Between a prosthetic hand and its socket, this tube houses the motor that turns the wrist. From its front face toward the elbow it takes a rotator with a flange 55 mm across, from 0.5 to 10 mm, which has five radial M2.5 threads at 6 mm, 72° apart, the first at -43°. At 97 mm comes a circuit board, 50 mm over its corners, which needs air. At 114 mm the tube meets the socket: a spigot 50 mm across and 2 mm high, and eight M2.5 threads on a 62.4 mm circle, 45° apart, the first at 22.5°. Outside it carries a switch at 66 mm, a cable inlet at 98.5 mm and a vibration motor at 64 mm, at -57°, 57° and 95°, each on two M2 screws; the first two need a way in for leads. All angles are taken from the top toward the thumb. A load of 67 N hangs 82 mm in front of the face. 50 are needed a year.

Pads, windows and vents at odd angles on a thin tube suit sintered PA12, which needs no tools at 50 a year.

The board sets the rear bore, 50.6 mm. With a 1.9 mm wall the outside is 54.4 mm there, and it flares to 60 mm in front to take the rotator's flange. That flange slides in from the front, stops on a 1 mm shoulder and is held by the five radial screws.

At the vents the load makes 67 N x 183 mm = 12.3 N m. Vents and inlet window take a seventh of the ring, which leaves about 4 MPa in the wall, and perhaps three times that at a hole's edge. PA12 bears this.

The rear flange is 70 mm across and 4 mm thick. Twenty 1.6 mm vents lie in three staggered rows over the board. Each fitting gets a flat pad with holes for two M2 inserts.

The model, in CadQuery:

```python
"""Wrist tube. Origin in the middle of the front face; X points to the hand, so that places toward the elbow are negative, Y to the thumb and Z to the top."""

import cadquery as cq

GAP = 0.2  # room beside a printed face
TUBE_L, TUBE_FRONT_D, TUBE_REAR_D, TUBE_WALL = 110, 60, 54.4, 1.9
TUBE_WAIST = (-55, 56.4)  # x and diameter: the tube flares toward the hand
FLANGE_D, FLANGE_T, FLANGE_BOLT_R = 70, 4, 31.2
FLANGE_ANGLES = [22.5 + 45 * k for k in range(8)]
RIM_SCREW_X, RIM_SCREW_R = -6, 29.5
RIM_ANGLES = [-43 + 72 * k for k in range(5)]
VENT_X, VENT_STEP, VENT_PITCH, VENT_D, VENT_ANGLE = -93, 4, 9, 1.6, -25
ROTATOR_FLANGE_D = 55
ROTATOR_FLANGE_END = -10
SWITCH_BLOCK = (-66, -57, 28.6, 17, 27, 8, [(0, -11), (0, 11)])
INLET_BLOCK = (-98.5, 57, 27.8, 15, 22, 18, [(4, -7.4), (4, 7.4)])
BUZZER_BLOCK = (-64, 95, 28.8, 22, 15, 8, [(-8, -4.9), (-8, 4.9)])
SOCKET_X = -TUBE_L - FLANGE_T


def radial(x, angle, r):
    """A place on the forearm at that angle and radius; its Z points outward, its X along the arm."""
    return cq.Location((0, 0, 0), (1, 0, 0), -angle) * cq.Location((x, 0, r))


def rod(d, length, place, start=0):
    """A round bar along the Z of a place."""
    plane = cq.Plane(place * cq.Location((0, 0, start)))
    return cq.Workplane(plane).circle(d / 2).extrude(length)


def turned(profile):
    """A solid of revolution from (diameter, position along the axis)."""
    points = [(s, d / 2) for d, s in profile]
    return cq.Workplane("XY").polyline(points).close().revolve(360, (0, 0, 0), (1, 0, 0))


def on_tube(fitting):
    return radial(*fitting[:3])


def block_screws(fitting):
    return [on_tube(fitting) * cq.Location((x, y, 0)) for x, y in fitting[6]]


def tray(length, width, height, corner, place, start=0):
    """A box with round upright edges that stands on a place."""
    plane = cq.Plane(place * cq.Location((0, 0, start)))
    outline = cq.Sketch().rect(length, width).vertices().fillet(corner)
    return cq.Workplane(plane).placeSketch(outline).extrude(height)


TUBE_BLOCKS = (SWITCH_BLOCK, INLET_BLOCK, BUZZER_BLOCK)
TUBE_BORE = TUBE_REAR_D - 2 * TUBE_WALL

seat = ROTATOR_FLANGE_D + 1.5 * GAP
tube = (
    cq.Workplane("XY")
    .moveTo(-0.8, TUBE_FRONT_D / 2)
    .threePointArc((TUBE_WAIST[0], TUBE_WAIST[1] / 2), (1 - TUBE_L, TUBE_REAR_D / 2))
    .lineTo(-TUBE_L, TUBE_REAR_D / 2 + 1)
    .lineTo(-TUBE_L, FLANGE_D / 2 - 0.6)
    .lineTo(-TUBE_L - 0.6, FLANGE_D / 2)
    .lineTo(SOCKET_X, FLANGE_D / 2)
    .lineTo(SOCKET_X, 0)
    .lineTo(0, 0)
    .lineTo(0, TUBE_FRONT_D / 2 - 0.8)
    .close()
    .revolve(360, (0, 0, 0), (1, 0, 0))
)
for b in TUBE_BLOCKS:
    tube = tube.union(tray(*b[3:5], 5, 2, on_tube(b), -5))

tube = tube.cut(
    turned([
        (0, 0),
        (seat + 1, 0),
        (seat, -0.5),
        (seat, ROTATOR_FLANGE_END),
        (seat - 2, ROTATOR_FLANGE_END),
        (seat - 2, -25),
        (TUBE_WAIST[1] - 2 * TUBE_WALL, TUBE_WAIST[0]),
        (TUBE_BORE, -90),
        (TUBE_BORE, SOCKET_X),
        (0, SOCKET_X),
    ])
)

for angle in RIM_ANGLES:
    screw = radial(RIM_SCREW_X, angle, RIM_SCREW_R)
    tube = tube.cut(rod(2.8, 5, screw, -4)).cut(rod(5.2, 3, screw))

tube = tube.cut(
    cq.Workplane("YZ", origin=(SOCKET_X, 0, 0))
    .polarArray(FLANGE_BOLT_R, FLANGE_ANGLES[0], 360, len(FLANGE_ANGLES))
    .circle(2.9 / 2)
    .extrude(FLANGE_T + 1)
)

# Three staggered rows of vents over the wrist board
for row in range(3):
    for k in range(-3, 4 - row % 2):
        angle = VENT_ANGLE + (k + row % 2 / 2) * VENT_PITCH
        tube = tube.cut(rod(VENT_D, 6, radial(VENT_X - row * VENT_STEP, angle, 24)))

for b in TUBE_BLOCKS:
    for screw in block_screws(b):
        tube = tube.cut(rod(3, 3.6, screw, -3.6))

tube = tube.cut(tray(8, 10, 8, 2, on_tube(SWITCH_BLOCK), -7))
tube = tube.cut(tray(7.4, 12, 8, 3, on_tube(INLET_BLOCK) * cq.Location((-2.6, 0, 0)), -7))

result = tube
```
